Design the upright shaft that joins a drone's rotor to its gear. Heights are from the lower face of the upper bush.

Two bronze bushes with 1.52 mm bores guide it, from 0 to 2.5 and from -9.14 to -6.64. Between them a plastic gear with a 1.66 mm bore sits from -6.24 to -0.54. Above, the rotor's hub has a 1.26 mm blind bore, from 2.66 to its closed end at 5.06, with a 0.2 mm chamfer at its mouth. Both are pressed on and must not slip. The upper bush is already in place when shaft and gear go in from below; the hub follows from above. A floor lies at -9.99.

The rotor pulls up with 0.5 N and takes up to 4.5 mN·m. The shaft must pass that lift to the upper bush and hold the gear's height. Indoor and garden use. 400,000 a year, four to a drone.

Assembly from below sets the order of diameters: everything above the upper bush's face has to pass its 1.52 mm bore.

- Journals are 1.48 mm, which leaves 0.04 mm in the bushes.
- The gear seat is 1.7 mm and the hub seat 1.3 mm, each 0.04 mm over its bore and knurled against slipping.
- A collar, 2.8 mm across and 0.5 mm thick, sits just under the upper bush. The gear is pressed up to it, and it carries the 0.5 N of lift to the bush.
- The upper end stops the hub in its blind bore. The lower end stays about 0.3 mm clear of the floor even when the rotor is at rest and its hub sits on the upper bush.

The 1.3 mm seat is the weakest section: 16 x 4.5 / (π x 1.3³) = 10 MPa in shear, which is little for steel.

I make it from 304 stainless wire, which won't rust in damp grass. Cold heading upsets the collar and reduces the ends with hardly any waste; turning would cut most of a 2.8 mm bar away.

The model, in build123d:

```python
"""Rotor shaft, upright; z = 0 lies 11.36 above the lower face of the upper bush. The knurls on the gear and hub seats are drawn plain."""

from build123d import *

CROWN_BACK = -11.9
CROWN_HUB = (3.6, -17.6)
SHAFT_D = 1.48
SHAFT_TOP = -6.3
SHAFT_BOTTOM = -20.9
SHAFT_EDGE = 0.15
GEAR_SEAT, HUB_SEAT, COLLAR_D, COLLAR_TOP = 1.7, 1.3, 2.8, -11.4  # the gear stops on the collar; the hub's seat passes the bush, knurl and all
BUSH_LONG = 2.5
END_PLAY = 0.2
HUB_FOOT = COLLAR_TOP + BUSH_LONG + END_PLAY


def shaft_profile():
    """Radius and level, from below: lower journal, gear seat, collar, upper journal, hub seat."""
    journal, gear, hub, edge = SHAFT_D / 2, GEAR_SEAT / 2, HUB_SEAT / 2, SHAFT_EDGE
    return [(0, SHAFT_BOTTOM), (journal - edge, SHAFT_BOTTOM), (journal, SHAFT_BOTTOM + edge), (journal, CROWN_HUB[1]), (gear, CROWN_HUB[1] + 0.3),
            (gear, CROWN_BACK), (COLLAR_D / 2, CROWN_BACK), (COLLAR_D / 2, COLLAR_TOP), (journal, COLLAR_TOP),
            (journal, HUB_FOOT - 0.1), (hub, HUB_FOOT + 0.1), (hub, SHAFT_TOP - edge), (hub - edge, SHAFT_TOP), (0, SHAFT_TOP)]


with BuildPart() as shaft:
    with BuildSketch(Plane.XZ):
        Polygon(*shaft_profile(), align=None)
    revolve(axis=Axis.Z)

result = shaft.part
```
